Gloved hands open and shut this cap on a spraying drone's tank many times a day, and it must hold pesticide in while the drone tilts. It screws on a 120 mm neck with a right-hand thread, 2.4 mm high and of 6 mm pitch, whose first crest lies 17.5 mm below the rim and which rises for two turns. A 4 mm sponge gasket between rim and cap is squeezed to 2.8 mm. A vent knob with a 13.8 mm shank snaps into the centre and holds a tether on top. The tether's band on the neck begins 21.2 mm below the rim. The cap lives in sun and chemicals; 3,000 go out yearly.

Chemicals and a snapped-in vent suit polypropylene. Plain polypropylene turns brittle in the sun, so the grade must be a UV-stabilised black one. The cap is moulded with a plain bore and the thread is turned in it, which saves an unscrewing core at this volume.

The bore has 0.7 mm of play a side on the neck, so grit doesn't jam it. Behind the thread's groove 1.7 mm of wall remains. The skirt is 22 mm deep. With the gasket squeezed it ends 19.2 mm below the rim, 2 mm clear of the tether's band, and still covers the thread's crests. Twelve broad lobes round the skirt give gloves a grip.

The top is 2.6 mm thick, with a 14 mm hole for the vent and three shallow sunk fields, 0.7 mm deep. A relief in the bore above the thread lets the turning tool run out.

The model, in CadQuery:

```python
"""Filler cap. The inside of its top lies at z = 0."""

from math import asin, cos, radians, sin, tan
import cadquery as cq


class Neck:
    def __init__(self, d, h, pitch, start, ridge, crest, play):
        self.d, self.h, self.pitch, self.start = d, h, pitch, start
        self.ridge, self.crest, self.play = ridge, crest, play


FILLER_NECK = Neck(120, 34, 6, 16.5, 2.4, 1.2, 0.7)
NECK_TURNS = 2
CAP_BORE_R = FILLER_NECK.d / 2 + FILLER_NECK.play
CAP_RELIEF = (2.8, 8.3)  # run-out of the turned thread
CAP_WALL, CAP_SKIRT, CAP_LOBES, CAP_BACKING = 2.6, 22, 12, 1.7
FILLER_GAP = 2.8
VENT_D = 14


def post(x, y, d, z0, z1, draft=0.0):
    """A round boss or hole, d across at z0, that widens toward z1."""
    base = cq.Location(cq.Plane((x, y, z0), (1, 0.4, 0), (0, 0, z1 - z0)))
    height = abs(z1 - z0)
    if not draft:
        return cq.Solid.makeCylinder(d / 2, height).moved(base)
    return cq.Solid.makeCone(d / 2, d / 2 + height * tan(radians(draft)), height).moved(base)


def spun(profile):
    """A solid of revolution about z from (r, z) points."""
    return cq.Workplane("XZ").polyline(profile).close().revolve(360, (0, 0, 0), (0, 1, 0))


def half_turn(root, crest, crest_width, pitch):
    """Half a turn of a right-hand 60 degree thread about z, from +x through +y."""
    top = crest_width / 2
    foot = top + abs(crest - root) * tan(radians(30))
    return (
        cq.Workplane("XZ")
        .polyline([(root, -foot), (crest, -top), (crest, top), (root, foot)])
        .close()
        .sweep(cq.Wire.makeHelix(pitch, pitch / 2, root), isFrenet=True)
    )


def neck_thread(neck, play, half_turns):
    ridge = half_turn(neck.d / 2 - 0.3, neck.d / 2 + neck.ridge + play, neck.crest + 0.3 * bool(play), neck.pitch)
    return [
        ridge.rotate((0, 0, 0), (0, 0, 1), 180 * k).translate((0, 0, neck.start + k * neck.pitch / 2))
        for k in half_turns
    ]


def cap_groove_z(neck, gap):
    """From a cap's floor to where its groove passes +x; the gasket lifts the cap against the lower flanks."""
    return neck.start - neck.h - gap + neck.play * tan(radians(30))


def cap_thread(neck, gap):
    """The run-out and the groove in a cap that is screwed down on its gasket."""
    down = (0, 0, cap_groove_z(neck, gap) - neck.start)
    run_out = post(0, 0, neck.d + 2 * (neck.ridge + neck.play + 0.05), -CAP_RELIEF[0], -CAP_RELIEF[1])
    grooves = neck_thread(neck, neck.play, range(-2, 2 * NECK_TURNS + 1))
    return [cq.Workplane(obj=run_out), *(groove.translate(down) for groove in grooves)]


threaded = True

r, outer = CAP_BORE_R, CAP_BORE_R + FILLER_NECK.ridge + CAP_BACKING
cap = cq.Workplane(obj=post(0, 0, 2 * outer, CAP_WALL, -CAP_SKIRT, 1)).faces(">Z").edges().fillet(2)

lobe = post(0, 0, 22, 0, -CAP_SKIRT, 1)
cap = cap.union(
    cq.Workplane("XY").polarArray(outer - 9.8, 0, 360, CAP_LOBES).eachpoint(lambda loc: lobe.moved(loc))
)
cap = cap.cut(spun([(0, 0), (r, 0), (r + 0.22, 1 - CAP_SKIRT), (r + 1, -CAP_SKIRT), (0, -CAP_SKIRT)]))

if threaded:
    for groove in cap_thread(FILLER_NECK, FILLER_GAP):
        cap = cap.cut(groove)

# three shallow sectors in the top, with spokes 18 wide between them
hub, rim = 18, r - 6
hub_a, rim_a = (radians(60) - asin(18 / 2 / radius) for radius in (hub, rim))
sector = (
    cq.Workplane("XY", origin=(0, 0, CAP_WALL))
    .moveTo(-hub * sin(hub_a), -hub * cos(hub_a))
    .threePointArc((0, -hub), (hub * sin(hub_a), -hub * cos(hub_a)))
    .lineTo(rim * sin(rim_a), -rim * cos(rim_a))
    .threePointArc((0, -rim), (-rim * sin(rim_a), -rim * cos(rim_a)))
    .close()
    .extrude(-0.7)
    .edges("|Z")
    .fillet(3)
)
for angle in (0, 120, 240):
    cap = cap.cut(sector.rotate((0, 0, 0), (0, 0, 1), angle))

result = cap.faces(">Z").workplane(origin=(0, 0, 0)).hole(VENT_D)
```
